Design the plate that hangs a worm gear motor under a 6 mm aluminium floor plate. The motor turns a lamp door standing above. A technician must be able to take it out downward, from below, while the door stays where it is.

Take the door's vertical axis as datum, with x pointing out of the robot. The gearbox is 58 × 40 mm, centred at x = -11. Its top face has four M4 threads, 6 mm deep, at x = 13 and -35, y = ±15. Round its 8 mm shaft sits a centring ring of 23 mm diameter, which rises from the gearbox through a 24 mm hole in the floor plate and 3.5 mm into the 23 mm bore of the door's bearing block, screwed on top. The skin's inner face passes 23.7 mm outside the axis.

The motor weighs 0.41 kg, and its clutch slips at 1 N·m. The floor plate may be tapped, but nothing may stand between it and your plate. The yearly need is 600.

The motor has to be fixed from above and the plate from below, so the two sets of screws must not get in each other's way. A flat 5 mm plate of 6061-T6 does it, laser-cut and countersunk.

The main part is 62 × 42 mm, just over the gearbox. Its four M4 holes are countersunk to 9 mm on top, so the heads lie flush and the plate sits flat against the floor plate. A 10 mm screw then reaches 5 mm into the gearbox's 6 mm threads.

Two rounded ears carry 5.5 mm holes at x = -24, y = ±27. There the head of an M5 screw clears the gearbox's side by about 2.7 mm, so a key reaches it from below. At 1 N·m the two screws, 54 mm apart, take about 19 N each.

The 23.5 mm hole in the middle passes the centring ring with 0.25 mm all round. The ring places the motor, not the plate's edge.

The model, in CadQuery:

```python
"""Door motor plate."""

import cadquery as cq

BLOCK_BORE = 23
MOTOR_PLATE, MOTOR_PLATE_T, MOTOR_PLATE_SCREW, GEARBOX_X = (62, 42), 5, (-24, 27), -11  # a door motor comes out downward on its plate
CLEAR = {3: 3.4, 4: 4.5, 5: 5.5, 6: 6.6, 8: 9}
SIDES = (-1, 1)


def corners(length, width):
    return [(x * length / 2, y * width / 2) for x in SIDES for y in SIDES]


DOOR_MOTOR_HOLES = [(GEARBOX_X + x, y) for x, y in corners(48, 30)]
MOTOR_PLATE_HOLES = [(MOTOR_PLATE_SCREW[0], s * MOTOR_PLATE_SCREW[1]) for s in SIDES]


def make_door_motor_plate():
    ears = (
        cq.Workplane("XY")
        .center(MOTOR_PLATE_SCREW[0], 0)
        .slot2D(2 * MOTOR_PLATE_SCREW[1] + 17, 17, 90)
        .extrude(MOTOR_PLATE_T)
    )
    return (
        cq.Workplane("XY")
        .center(GEARBOX_X, 0)
        .rect(*MOTOR_PLATE)
        .extrude(MOTOR_PLATE_T)
        .edges("|Z")
        .fillet(4)
        .union(ears)
        .faces(">Z")
        .workplane(origin=(0, 0, 0))
        .pushPoints(MOTOR_PLATE_HOLES)
        .hole(CLEAR[5])
        .pushPoints([(0, 0)])
        .hole(BLOCK_BORE + 0.5)
        .pushPoints(DOOR_MOTOR_HOLES)
        .cskHole(CLEAR[4], 9, 90)
    )


result = make_door_motor_plate()
```
